Each side of the cabinet has an exhaust fan near the top, held between two uprights. Please design the plate that carries it. Datum: the fan's axis, x along the cabinet's depth, z up.

The fan is 120 square and 38 deep, with a 115 bore and M4 screws at ±52.5, ±52.5. The same four screws run on into a sheet-steel air box on the plate's other side, which has a matching 115 opening and its own nuts. Fan, guard and box weigh about 1.6 kg together.

The uprights have holes for 6.3 tapping screws at x ±184.5, z -12.5 and -37.5. Their flat faces reach 20 inward and 21 outward of those holes. Air is up to 50 °C. 1,200 plates a year.

The load is small, so the plate is flat 1.52 mm galvanised sheet, laser cut with no bends. The zinc is already on, and no coating is needed inside the cabinet.

Its outline is a 140 mm square behind the fan joined to a strap 397 long and 49 high. The strap lies 25 below the axis, level with the uprights' holes, and ends 14 beyond them, within the flat faces. Two screws at each end stop the plate from turning under the fan's weight.

The 115 opening matches the fan's bore, so the plate does not choke it, and leaves 12.5 mm of sheet at the narrowest place. Fan screws pass through 4.5 holes and clamp fan, plate and air box in one stack. The upright screws have 7 mm holes, which take up 0.35 each way between uprights.

CAD program (OpenSCAD, mm):

```openscad
// Fan plate. Carries fan and plenum between two uprights
// Drawn flat: x runs along the cabinet's depth, y is up (the brief's z), and the fan sits on the face z = 0

$fn = 96;

SKIN = 1.52;
CLEAR_4 = 4.5;  // clearance hole
DEPTH = 450;
BODY_Y = 28;  // front of the shell
BACK_Y = DEPTH - SKIN;
GRID = 25;
RACK_ROW = 25;
FRONT_Y = BODY_Y + SKIN;
RACK_Y = [FRONT_Y + RACK_ROW, BACK_Y - RACK_ROW];
RACK_SPAN = RACK_Y[1] - RACK_Y[0];
FAN = 120;
FAN_PITCH = 105;
FAN_BORE = 115;
FAN_SCREWS = [for (x = [-1, 1], y = [-1, 1]) [x * FAN_PITCH / 2, y * FAN_PITCH / 2]];
FAN_PLATE_Z = [-1.5 * GRID, -GRID / 2];  // from the fan's axis
FAN_PLATE_SCREWS = [for (s = [-1, 1], z = FAN_PLATE_Z) [s * RACK_SPAN / 2, z]];

module rounds(points, d) {
    for (p = points)
        translate(p) circle(d = d);
}

module pad(w, h, r) {
    offset(r = r) square([w - 2 * r, h - 2 * r], center = true);
}

translate([0, 0, -SKIN])
    linear_extrude(SKIN)
        difference() {
            union() {
                pad(FAN + 20, FAN + 20, r = 3);
                translate([0, (FAN_PLATE_Z[0] + FAN_PLATE_Z[1]) / 2])
                    pad(RACK_SPAN + 28, GRID + 24, r = 3);
            }
            circle(d = FAN_BORE, $fn = 256);
            rounds(FAN_SCREWS, CLEAR_4);
            rounds(FAN_PLATE_SCREWS, 7);
        }
```
